- Joins a mitre gear to a belt pulley across a robot's wrist.
- Datum: the gear's apex; distances run toward the pulley.
- Gear: bore 20 mm, keyway 6 mm wide, from 36 to 69. Behind it lie shims, 0.5 to 1.5 mm thick, which move it by ±0.5 mm.
- Bearings: 20 x 47 x 14, at 70 to 84 and 120 to 134.
- Lip seal between them, for a 28 mm shaft, touching somewhere from 91 to 98.
- Pulley: bore 20 mm, keyway 6 mm wide, from 134 to 171.
- Gear and pulley must be clamped endwise against the bearings.
- Peak torque 30 N m, reversing; gear force 1,400 N at 21.5; up to 3,000 rpm.
- Grease on the gear's side, dry on the pulley's.
- 600 a year, three in each robot.

Everything stacks against one thick middle. From 84 to 120 mm the shaft is a collar: 25.6 mm at the bearings' faces, so that it touches only their inner rings, and 28 mm between, for the seal. That track is induction-hardened and ground, because a lip wears a groove in soft steel.

Both ends are 20 mm and have an M8 thread, whose screw and washer pull the gear or the pulley home. The shaft starts at 37.5 mm and ends at 170.5 mm. Each washer therefore bears on the hub and not on the shaft, even with the thinnest shim.

The worst section is at the inner bearing: 1,400 N × 55.5 mm bends it with 99 MPa. I turn it from 42CrMo4, which leaves room for the notch of the keyway nearby. The two keyways are 25 mm long and 3.5 mm deep.

The model, in CadQuery:

```python
"""Cross shaft."""

import cadquery as cq

PITCH = {8: 1.25}
KEYS = {20: (6, 6, 3.5)}  # DIN 6885 by shaft: width, height, depth
POINT = 0.3  # length of a drill's point, in diameters

STUB_D, STUB_KEY = 20, 25
BEARING_6204 = (20, 47, 14)
SEAL_28 = (28, 40, 7)
SHIM_T = 1
MITRE_BACK, MITRE_FRONT = 69, 36
PULLEY_START = 134
PULLEY_END = 171
INNER_BEARING, OUTER_BEARING = MITRE_BACK + SHIM_T, PULLEY_START - BEARING_6204[2]
INNER_SHOULDER = INNER_BEARING + BEARING_6204[2]
CROSS_START, CROSS_END = MITRE_FRONT + SHIM_T + 0.5, PULLEY_END - 0.5
SEAL_TRACK = (INNER_SHOULDER + 4, OUTER_BEARING - 4)
CROSS_SHAFT = [(0, CROSS_START), (STUB_D / 2, CROSS_START), (STUB_D / 2, INNER_SHOULDER), (12.8, INNER_SHOULDER), *[(SEAL_28[0] / 2, z) for z in SEAL_TRACK], (12.8, OUTER_BEARING),
               (STUB_D / 2, OUTER_BEARING), (STUB_D / 2, CROSS_END), (0, CROSS_END)]
CROSS_KEYS = (53, 152)


def turned(outline):
    """A half-section (r, z) revolved about the z axis."""
    return cq.Workplane("XZ").polyline(outline).close().revolve(360, (0, 0, 0), (0, 1, 0))


def tapped(size, depth):
    """The cutter of a tapped hole that runs down from the origin."""
    core = round(size - PITCH[size] + 0.01, 1)
    drilled = depth + 3 * PITCH[size]
    return turned([(0, 1), (0, -drilled - POINT * core), (core / 2, -drilled), (core / 2, -depth), (size / 2, -depth), (size / 2, 1)])


shaft = turned(CROSS_SHAFT).faces("<Z or >Z").edges().chamfer(0.5)

# Tapped holes in both ends
hole = tapped(8, 18)
shaft = shaft.cut(hole.rotate((0, 0, 0), (1, 0, 0), 180).translate((0, 0, CROSS_START)))
shaft = shaft.cut(hole.translate((0, 0, CROSS_END)))

# Round-ended keyways on the +x side
width, height, depth = KEYS[STUB_D]
keys = (
    cq.Workplane("YZ", origin=(STUB_D / 2 - depth, 0, 0))
    .pushPoints([(0, z) for z in CROSS_KEYS])
    .slot2D(STUB_KEY, width, 90)
    .extrude(height + 1)
)

result = shaft.cut(keys)
```
